At the rear of a quadcopter, one part must hold the battery plug and two video antennas, and shelter a satellite receiver. Places are y aft from midway between the motors, z up from the ground. It sits on two 5 mm posts at (±10, 43), between decks at z 15 and 37. The lower deck ends at y 48, the upper one at y 46 between the posts and at y 49 outside them. The XT60 plug, 8.1 x 15.5 x 16 mm, has its mouth at (0, 79, 33) and points 45 degrees up and back; its two pins, 4.3 mm thick and 7.2 mm apart, are already soldered to a board of 24 x 18 x 1.6 mm, with a gap of 1.6 mm between plug and board. The board has two holes for 2.2 mm tapping screws, 8.5 mm to each side of the plug's axis and 5.7 mm down the board from it. A hand pushes the plug in with 50 N and pulls it out as hard. The antennas have 3.4 mm stems, stand beside the plug and splay by 10 degrees each. Propellers of 64.7 mm radius turn about (±82, 68) between z 32 and 39, their tips between z 34 and 36. 5,000 are needed a year.

The plug's push decides the material. 50 N acts about 20 mm off the posts' middle, so the posts must hold 1 N m. A soft mount would twist, so this one is moulded in PA6.

Eyes at deck level and under the top plate slide over the posts. Their centres are 19 mm apart, so the moment becomes a couple of about 54 N.

Plug and board come soldered together, so they must slide in as one. The plug's pocket is open toward the underside. Its floor, 1.6 mm thick, has a slot 5.8 mm wide that passes the pins. The plug stands on this fork when pushed, and the board bears on its back when pulled. Two screws in the cross bar keep the board there.

The antenna bores are drilled to 3.3 mm after moulding, so that they grip the 3.4 mm stems. The hood covers the satellite receiver's place, and its lower corners are cut back to give the propellers 3 mm.

CAD program (build123d, mm):

```python
"""Tail mount, in the plug's frame: the origin is the middle of the plug's mouth, x runs across, y up the tail's back, z out along the plug."""

import math
from functools import cache
from build123d import *

PLATE_T = 3
ARM_T = 6
STANDOFF_L = 22
BOTTOM_Z = 3
ARM_Z = BOTTOM_Z + PLATE_T
MIDDLE_Z = ARM_Z + ARM_T
DECK_Z = MIDDLE_Z + PLATE_T
TOP_Z = DECK_Z + STANDOFF_L
REAR_POST = (10, 43)
DRAFT = 1
PLUG_MOUTH, TAIL_RAKE = (0, 79, 33), 45
PLUG_W = 8.1
PLUG_H = 15.5
PLUG_L = 16
PLUG_PIN_PITCH = 7.2
PLUG_FLOOR_T, PLUG_FLOOR_SLOT, PLUG_LEAD_IN = 1.6, 5.8, 0.6
SPARK_Z = -PLUG_L - PLUG_FLOOR_T
TAIL_HALF, TAIL_INNER, TAIL_DRAFT, TAIL_FOOT_Z = 15.5, 12.6, 0.6, -42
TAIL_SIDE = [(38.6, 15), (74.5, 15), (76.2, 20), (54, 28), (55, 30.5), (51.5, 37), (38.6, 37)]  # (y, z) of the aircraft
TAIL_CHEEK_HOLE, TAIL_CHEEK_HOLE_D, TAIL_SEAM, TAIL_NICK, TAIL_NICK_Z = (73.8, 18.6), 2, [(53.9, 25.1), (63.6, 14.7)], [(16.5, 43.5), (16.5, 38), (14.3, 38)], 29
HOOD_OUTSIDE, HOOD_INSIDE, HOOD_Z, HOOD_EYE_BACK = [(15.5, 15), (15.5, 22.8), (9.9, 25), (9.5, 25.6)], [(TAIL_INNER, 5), (TAIL_INNER, 21.6), (9, 23.4)], (-20.5, -4), 50.5
HOOD_FACET = [(13.8, 14.3), (16, 14.3), (16, 21)]  # gives the rear blades 3 mm of room
TAIL_RECESS, TAIL_RECESS_SIZE, TAIL_RECESS_DEEP, TAIL_BEVEL = (50.5, 28.5), (4.4, 5), 0.4, 0.9
HOOD_CORNER, HOOD_END_Y, HOOD_END_T, HOOD_GROOVES = [(14, -9), (18, -3.5), (14, -3.5)], 18.7, 1.5, (2, 6)
TAIL_EYE_W, TAIL_EYE_T, TAIL_EYE_HOLE, TAIL_BAR_HALF, PLUG_PLAY, PILOT_D = 8.8, 3, 5.1, 14.5, 0.1, 1.7
TAIL_BAR = [(-8.4, SPARK_Z), (0.6, SPARK_Z), (0.9, -11), (-9.5, -11), (-9.6, -PLUG_L)]  # ties the walls together round the plug
BAR_CORE, BAR_CORE_DEEP = [(5.8, -0.9), (5.8, -3.4), (10.4, -3.4), (10.4, -7.8), (12.7, -7.8), (12.7, -0.9)], 4.6  # cored round each screw
CRADLE_HALF, CRADLE_END = 4, 9.2  # carries the floor on under the plug's upper pin
BRACKET_SIDE = [(-3.6, -11), (9.2, -11), (9.2, -7), (0.5, -7)]
BRACKET_PLAN = [(9, -4), (9, -1.5), (6.3, 1), (6.3, 9.6)]
ANTENNA_AT = (6.8, 5, -9)
ANTENNA_SPLAY = 10
SLEEVE_D = 6.4
SLEEVE_L = 11
SLEEVE_BORE = 3.3
SPARK_SCREW = (8.5, -5.7)


def both(*points):
    """Each place on the left side, and its twin on the right."""
    return [(side * x, *rest) for x, *rest in points for side in (1, -1)]


def whole(half):
    """A symmetric outline from its left half."""
    return [*half, *((-x, y) for x, y in reversed(half))]


def twins(outlines):
    return [[(side * x, y) for x, y in points] for points in outlines for side in (1, -1)]


def anticlockwise(points):
    return points if sum(a[0] * b[1] - b[0] * a[1] for a, b in zip(points, points[1:] + points[:1])) > 0 else points[::-1]


def shape(points, corner=0, on=Plane.XY):
    """A polygon on a plane, with its corners rounded."""
    with BuildSketch(on) as sketch:
        Polygon(*anticlockwise(points), align=None)
        if corner:
            fillet(sketch.vertices(), corner)
    return sketch.sketch


def grown(points, by):
    """An anticlockwise outline with each side moved outward; by is one distance, or one for each side."""
    lines = []
    for k, (a, b) in enumerate(zip(points, points[1:] + points[:1])):
        nx, ny = (b[1] - a[1]) / math.dist(a, b), (a[0] - b[0]) / math.dist(a, b)
        lines.append((nx, ny, nx * a[0] + ny * a[1] + (by[k] if isinstance(by, (list, tuple)) else by)))
    return [((c * e - f * b) / (a * e - b * d), (a * f - d * c) / (a * e - b * d)) for (a, b, c), (d, e, f) in zip(lines[-1:] + lines, lines)]


def lean(height, draft=DRAFT):
    """How far a drafted wall leans over that height."""
    return height * math.tan(math.radians(draft))


def side_plane(x):
    return Plane.YZ.offset(x)


def wedge(x, half, z, draft):
    """A slab about x, of that half width at height z, that widens upward by the draft."""
    with BuildPart() as slab:
        extrude(shape([(x + side * (half + lean(way * 70, draft)), z + way * 70) for side, way in ((1, -1), (1, 1), (-1, 1), (-1, -1))], on=Plane.XZ), 120, both=True)
    return slab.part


PLUG_PINS = [(0, way * PLUG_PIN_PITCH / 2) for way in (-1, 1)]  # plus, minus
PLUG_FRAME = Location(PLUG_MOUTH, (TAIL_RAKE - 90, 0, 0)) * Rot(0, 0, 180)


def sleeve_frame(side):
    return Location((side * ANTENNA_AT[0], *ANTENNA_AT[1:]), (0, side * ANTENNA_SPLAY, 0))


def raked(*points):
    """(y, z) places of the aircraft as seen in the plug's frame."""
    return [tuple((PLUG_FRAME.inverse() * Pos(0, y, z)).position)[1:] for y, z in points]


def eye_section(z):
    """The corners of a standoff's eye at which the mould parts: rear foot, top and foot of the hole, front top."""
    y, eye, hole = REAR_POST[1], TAIL_EYE_W / 2, TAIL_EYE_HOLE / 2
    return raked((y + eye, z), (y + hole, z + TAIL_EYE_T), (y - hole, z), (y - eye, z + TAIL_EYE_T))


TAIL_PARTING = [(-30, -PLUG_L), (TAIL_BAR[1][0], -PLUG_L), TAIL_BAR[2], BRACKET_SIDE[1], *eye_section(DECK_Z), (HOOD_END_Y, HOOD_Z[1] - HOOD_END_T)]


def tail_room():
    """Between the tail's walls, drafted toward the deck."""
    return wedge(0, TAIL_INNER, HOOD_Z[1], -TAIL_DRAFT)


def upper_tail_room():
    """Over the bracket and the lower eyes the walls are drafted the other way."""
    with BuildPart() as room:
        extrude(shape([*TAIL_PARTING, (HOOD_END_Y + 0.5, 30), (-30, 30)], on=Plane.YZ), 20, both=True)
        add(wedge(0, TAIL_INNER + lean(HOOD_Z[1] - TAIL_FOOT_Z, TAIL_DRAFT), TAIL_FOOT_Z, TAIL_DRAFT), mode=Mode.INTERSECT)
    return room.part


def hood_room():
    with BuildPart() as room:
        inside, depth = whole(HOOD_INSIDE), HOOD_Z[1] - TAIL_FOOT_Z
        loft([shape(grown(inside, lean(depth, TAIL_DRAFT)), on=Plane.XY.offset(TAIL_FOOT_Z)), shape(inside, on=Plane.XY.offset(HOOD_Z[1]))], ruled=True)
    return room.part


def tail_eyes(z, back):
    """Two square eyes that slide over the rear standoffs."""
    x, y = (v - TAIL_EYE_W / 2 for v in REAR_POST)
    with BuildPart() as eyes:
        with BuildSketch(Plane.XY.offset(z)):
            add([shape(eye) for eye in twins([[(x, y), (TAIL_BAR_HALF, y), (TAIL_BAR_HALF, back), (x, back)]])])
            with Locations(*both(REAR_POST)):
                Rectangle(TAIL_EYE_HOLE, TAIL_EYE_HOLE, mode=Mode.SUBTRACT)
        extrude(amount=TAIL_EYE_T)
    return eyes.part


def plug_pocket():
    """Open toward the tail's underside, with a flared mouth."""
    x, y, mouth = PLUG_W / 2 + PLUG_PLAY, PLUG_H / 2 + PLUG_PLAY, TAIL_BAR[-1][1]
    outline = whole([(x + PLUG_LEAD_IN, mouth - 2), (x + PLUG_LEAD_IN, mouth - 0.3), (x, -y), (x, y)])
    with BuildPart() as pocket:
        loft([shape(outline, on=Plane.XY.offset(-PLUG_L)), shape(grown(outline, lean(PLUG_L, TAIL_DRAFT)))], ruled=True)
    return pocket.part


@cache
def tail_moulding():
    """In the plug's frame: two walls, the hood for a positioning receiver, and the bracket for the plug and the antennas."""
    aircraft, base, rear = PLUG_FRAME.inverse(), Plane.XY.offset(-PLUG_L), Plane.XY.offset(HOOD_Z[1])
    with BuildPart() as tail:
        extrude(shape(raked(*TAIL_SIDE), on=Plane.YZ), TAIL_HALF, both=True)
        cheek = [(a + b) / 2 for a, b in zip(*raked(*TAIL_SIDE[2:4]))]
        chamfer([edge for edge in tail.edges() if math.dist((edge.center().Y, edge.center().Z), cheek) < 0.1], TAIL_BEVEL)
        add(tail_room(), mode=Mode.SUBTRACT)
        with BuildPart():
            outside, run = whole(HOOD_OUTSIDE), lean(HOOD_Z[1] - HOOD_Z[0], TAIL_DRAFT)
            loft([shape([(x, y + (run if y > HOOD_END_Y else -run)) for x, y in outside], on=Plane.XY.offset(HOOD_Z[0])), shape(outside, on=rear)], ruled=True)
            extrude(shape(HOOD_CORNER, on=Plane.YZ), 20, both=True, mode=Mode.SUBTRACT)
            for bevel in twins([HOOD_FACET]):
                extrude(shape(bevel), TAIL_FOOT_Z, mode=Mode.SUBTRACT)
            add(tail_eyes(TOP_Z - TAIL_EYE_T, HOOD_EYE_BACK).moved(aircraft))
            add(hood_room(), mode=Mode.SUBTRACT)
        add(upper_tail_room(), mode=Mode.SUBTRACT)
        extrude(shape(whole([(TAIL_BAR_HALF, HOOD_END_Y), (TAIL_BAR_HALF, 22), (9, 24)]), on=rear), -HOOD_END_T)
        add(tail_eyes(DECK_Z, REAR_POST[1] + TAIL_EYE_W / 2).moved(aircraft))
        with BuildPart():
            extrude(shape(whole(BRACKET_PLAN), on=base), PLUG_L, taper=DRAFT)
            extrude(shape(BRACKET_SIDE, on=Plane.YZ), 20, both=True, mode=Mode.INTERSECT)
        extrude(shape(TAIL_BAR, on=Plane.YZ), TAIL_BAR_HALF, both=True)
        with BuildPart():
            with Locations(sleeve_frame(1), sleeve_frame(-1)), Locations((0, 0, SLEEVE_L)):
                Cylinder(SLEEVE_D / 2, SLEEVE_L + 4, align=(Align.CENTER, Align.CENTER, Align.MAX))
            split(bisect_by=Plane.XY.offset(BRACKET_SIDE[0][1]))
        extrude(shape(whole([(CRADLE_HALF, 0), (CRADLE_HALF, CRADLE_END)]), on=Plane.XY.offset(BRACKET_SIDE[0][1])), SPARK_Z - BRACKET_SIDE[0][1], taper=DRAFT)
        for core in twins([BAR_CORE]):
            extrude(shape(core, on=Plane.XY.offset(SPARK_Z)), BAR_CORE_DEEP, taper=DRAFT, mode=Mode.SUBTRACT)
        with Locations(*both((*SPARK_SCREW, SPARK_Z))):
            Hole(PILOT_D / 2, PLUG_L / 2)
        add(plug_pocket(), mode=Mode.SUBTRACT)
        with BuildSketch(base):
            SlotCenterPoint((0, -PLUG_PIN_PITCH), PLUG_PINS[1], PLUG_FLOOR_SLOT)
        extrude(amount=-PLUG_FLOOR_T, mode=Mode.SUBTRACT)
        with Locations(*both(*((x, HOOD_OUTSIDE[-1][1] + 0.2, HOOD_Z[1]) for x in HOOD_GROOVES))):
            Cone(0.3, 0.5, 11.5, align=(Align.CENTER, Align.CENTER, Align.MAX), mode=Mode.SUBTRACT)
        for side, nick in zip((1, -1), twins([TAIL_NICK])):
            extrude(shape(nick, on=Plane(aircraft * Pos(0, 0, TAIL_NICK_Z))), TOP_Z - TAIL_NICK_Z, mode=Mode.SUBTRACT)
            with BuildSketch(side_plane(side * TAIL_HALF)):
                top, foot = raked(*TAIL_SEAM)
                SlotCenterPoint(tuple((a + b) / 2 for a, b in zip(top, foot)), top, 0.6)
            extrude(amount=0.4, both=True, mode=Mode.SUBTRACT)
            with BuildSketch(side_plane(side * TAIL_HALF)):
                with Locations(*raked(TAIL_RECESS)):
                    RectangleRounded(*TAIL_RECESS_SIZE, 1, rotation=TAIL_RAKE)
                    Rectangle(*(size - 2 for size in TAIL_RECESS_SIZE), rotation=TAIL_RAKE, mode=Mode.SUBTRACT)
            extrude(amount=TAIL_RECESS_DEEP, both=True, mode=Mode.SUBTRACT)
            with Locations(side_plane(side * TAIL_HALF)), Locations(*raked(TAIL_CHEEK_HOLE)):
                Cylinder(TAIL_CHEEK_HOLE_D / 2, 2, mode=Mode.SUBTRACT)
    return tail.part


with BuildPart() as tail:
    add(tail_moulding())
    with Locations(sleeve_frame(1), sleeve_frame(-1)), Locations((0, 0, SLEEVE_L)):
        Hole(SLEEVE_BORE / 2, SLEEVE_L + 3)

result = tail.part
```
